- Carries the left end of a router's bridge along its wall rail; 30 a year.
- Datum: middle of the wall's width and of the truck's length; x outboard, y rearward, mm.
- Below: four rail blocks, 60 x 97, at x -50, y ±63 and ±189, each with four M8 on 40 x 40.
- Above: beam foot, 150 x 340, centred at (0, 65); M12 at x 0 and ±50, y -84 and 214; an 8 mm dowel in each row at x 25.
- Drive at (20, -175): M10 on 156 x 90. Its 68 mm pinion drops through, then slides 4.4 into mesh.
- Switches M12 at (90, ±50).
- End strikers below at (15, ±235), two M12 34 apart.
- Oil: pipe at (115, 85); below, a manifold on two M5 at (30, ±32) and an M6 nozzle at (52, -113).
- Edges: cable bracket outboard, M6 at y 75 and 125; rail covers at both ends, M5 at x ±70.
- Loads: 6.6 kN down, 6.65 kN drive, 16 kN at an end stop.
- Oil and dust.

Everything here is located from the rail blocks, so the plate needs flat faces and accurate holes more than a special shape. It is S235 plate, laser-cut, ground from 25 to 24 mm, then drilled and reamed in a jig.

At 500 x 220 mm it reaches 12 mm past the outer blocks and 5 mm past their inboard sides. Outboard it extends to 135 to take in the oil pipe and the cable bracket.

The beam foot lies over many of the block screws and the rear striker's screws. Their heads are therefore sunk, by 8.4 and 13 mm. The 80 mm pinion hole leaves 6 mm all round, enough for the 4.4 mm slide.

Two 8 mm dowels in the underside each give one block an edge to be pushed against. Tapped edges take the bracket and covers without extra brackets.

The part in CadQuery (millimetres):

```python
"""Left truck plate. Drawn with x outboard, then mirrored: in the result outboard is -x. Its underside is z = 0."""

import math
import cadquery as cq

RIGHT = (1, 0, 0)
BACK = (0, 1, 0)
UP = (0, 0, 1)
DOWN = (0, 0, -1)
SIDES = (-1, 1)


def row(count, pitch, middle=0):
    return [middle + (k - (count - 1) / 2) * pitch for k in range(count)]


def grid(across, along, x=0, y=0):
    return [(x + i * across / 2, y + j * along / 2) for i in SIDES for j in SIDES]


PITCH = {3: 0.5, 4: 0.7, 5: 0.8, 6: 1, 8: 1.25, 10: 1.5, 12: 1.75, 16: 2, 24: 3}
CLEAR = {3: 3.4, 4: 4.5, 5: 5.5, 6: 6.6, 8: 9, 10: 11, 12: 13.5, 16: 17.5, 24: 26}
COUNTERBORE = {6: 11, 8: 15, 12: 20}  # DIN 974
PLATE = 24
DOWEL, DOWEL_LENGTH = 8, 24
LENGTH = 3900
MID_Y = LENGTH / 2
BLOCK_W = 60
BLOCK_SCREWS = (40, 40)
BLOCK_SINK = 8.4
STOP_PIN_OUT, STOP_PIN_AT = 8, (BLOCK_W + DOWEL) / 2  # the blocks lie against dowels
TEETH = 30
TOOTH_PITCH = 20 / 3
PINION_R = TEETH * TOOTH_PITCH / (2 * math.pi)
DRIVE_SLOTS = (156, 90)
PINION_WINDOW = 80
STRIKER, STRIKER_SCREWS, STRIKER_SINK = (60, 30, 55), row(2, 34), 13
SENSOR_HOLE = 12.5
SENSOR_ROW = row(2, 100)
TRUCK_L, TRUCK_IN, TRUCK_OUT = 500, -85, 135  # x outward from the wall's middle
Y_RAIL_OUT, Y_BLOCKS = -50, row(4, 126)
Y_PINION, Y_SENSOR_OUT, Y_STOP_OUT = (20, -175), 90, 15
Y_STRIKER_YS, Y_STOP_PINS = row(2, TRUCK_L - STRIKER[1]), [(Y_RAIL_OUT + STOP_PIN_AT, y) for y in Y_BLOCKS[1::2]]
OIL_HOLE, TRUCK_MANIFOLD_OUT = (115, 85), 30
Y_FRAME_XS = row(2, 140)
BEAM = (250, 400, 10)
BEAM_FACE = 1890
BEAM_Y = BEAM_FACE + BEAM[0] / 2
FOOT_ROWS = row(2, 298)
FOOT_BOLTS, FOOT_DOWELS = [(y, x) for y in FOOT_ROWS for x in row(3, 50)], [(y, -25) for y in FOOT_ROWS]
Y_BRACKET_Y = 2050
Y_BRACKET_SCREWS = row(2, 50)
TRUCK_MANIFOLD_SCREWS = row(2, 64)
NOZZLE_AT = 62


def drill(body, plane, points, d, depth=None):
    return body.copyWorkplane(cq.Workplane(plane)).pushPoints(points).hole(d, depth)


def tap_blind(body, plane, points, thread, depth):
    body = drill(body, plane, points, thread, depth)
    return drill(body, plane, points, round(thread - PITCH[thread], 1), depth + 3 * PITCH[thread])


def counterbore(body, plane, points, thread, sink):
    start = body.copyWorkplane(cq.Workplane(plane)).pushPoints(points)
    return start.cboreHole(CLEAR[thread], COUNTERBORE[thread], sink)


top = cq.Plane(origin=(0, 0, PLATE), xDir=RIGHT, normal=UP)
underside = cq.Plane(origin=(0, 0, 0), xDir=RIGHT, normal=DOWN)  # its y runs towards -y
foot = cq.Plane(origin=(0, BEAM_Y - MID_Y, PLATE), xDir=BACK, normal=UP)
outer_edge = cq.Plane(origin=(TRUCK_OUT, Y_BRACKET_Y - MID_Y, PLATE / 2), xDir=BACK, normal=RIGHT)

truck = (
    cq.Workplane("XY")
    .center((TRUCK_IN + TRUCK_OUT) / 2, 0)
    .rect(TRUCK_OUT - TRUCK_IN, TRUCK_L)
    .extrude(PLATE)
    .edges("|Z")
    .fillet(4)
)
truck = drill(truck, top, [Y_PINION], PINION_WINDOW)
for y in Y_BLOCKS:
    truck = counterbore(truck, top, grid(*BLOCK_SCREWS, Y_RAIL_OUT, y), 8, BLOCK_SINK)
truck = drill(truck, top, grid(*DRIVE_SLOTS, *Y_PINION), 10)
truck = drill(truck, top, [(Y_SENSOR_OUT, y) for y in SENSOR_ROW] + [OIL_HOLE], SENSOR_HOLE)
truck = drill(truck, underside, [(x, -y) for x, y in Y_STOP_PINS], DOWEL, DOWEL_LENGTH - STOP_PIN_OUT + 2)
truck = counterbore(truck, top, [(Y_STOP_OUT + x, y) for x in STRIKER_SCREWS for y in Y_STRIKER_YS], 12, STRIKER_SINK)
truck = tap_blind(truck, underside, [(TRUCK_MANIFOLD_OUT, -y) for y in TRUCK_MANIFOLD_SCREWS], 5, 10)
truck = tap_blind(truck, underside, [(Y_PINION[0] + PINION_R, -(Y_PINION[1] + NOZZLE_AT))], 6, 10)
for s in SIDES:
    end = cq.Plane(origin=(0, s * TRUCK_L / 2, PLATE / 2), xDir=RIGHT, normal=(0, s, 0))
    truck = tap_blind(truck, end, [(x, 0) for x in Y_FRAME_XS], 5, 10)
truck = drill(truck, foot, FOOT_BOLTS, 12)
truck = drill(truck, foot, FOOT_DOWELS, DOWEL)
truck = tap_blind(truck, outer_edge, [(y, 0) for y in Y_BRACKET_SCREWS], 6, 14)

result = truck.mirror("YZ")
```
